- Front of a round emblem on an illuminated sign; it carries applied lettering.
- It closes the end of an acrylic tube, 174 mm bore and 20 mm long, flush with the tube's front edge.
- The tube stands on a 3 mm opal acrylic sign face, lit from behind. The emblem must glow evenly and hide what lies behind it.
- Nothing else touches it, and it carries no load but its own weight.
- Indoors, above head height.
- 300 a year, from a shop that cuts the sign faces itself.

Even light through a plain front calls for a diffusing sheet, so this is a disc of opal acrylic. At 3 mm it matches the sign face behind it and can be cut from the same sheets.

The diameter is 173.8 mm. That leaves 0.1 mm all round in the 174 mm bore: enough to push the disc in by hand, and little enough for cement to close without a bright line of light. Being the same plastic as the tube, it also grows and shrinks with it. The fit holds only in a bore that is true to 174 mm, and stock acrylic tube of this size can be out by half a millimetre or more. So measure each tube's bore first, and cut its disc 0.2 mm smaller.

It has no holes, step or lip. Its 3 mm edge is the bonding surface, about 1,640 mm² for a disc of 85 g. A laser cuts the circle in one pass and leaves a clean edge, but also stress in it, which cement can turn into fine cracks. So the discs are annealed before cementing, at about 80 °C for two hours, and left to cool slowly.

CAD program (FreeCAD, mm):

```python
"""Roundel face."""

import FreeCAD as App
import Part
from FreeCAD import Vector

DOWN = Vector(0, 0, -1)
SIGN_FACE_T = 3
ROUNDEL_D = 180
ROUNDEL_WALL = 3


def rod(point, way, d, length):
    """A round boss from point along way."""
    return Part.makeCylinder(d / 2, length, point, way)


result = rod(Vector(0, 0, 0), DOWN, ROUNDEL_D - 2 * ROUNDEL_WALL - 0.2, SIGN_FACE_T)
Part.show(result)
```
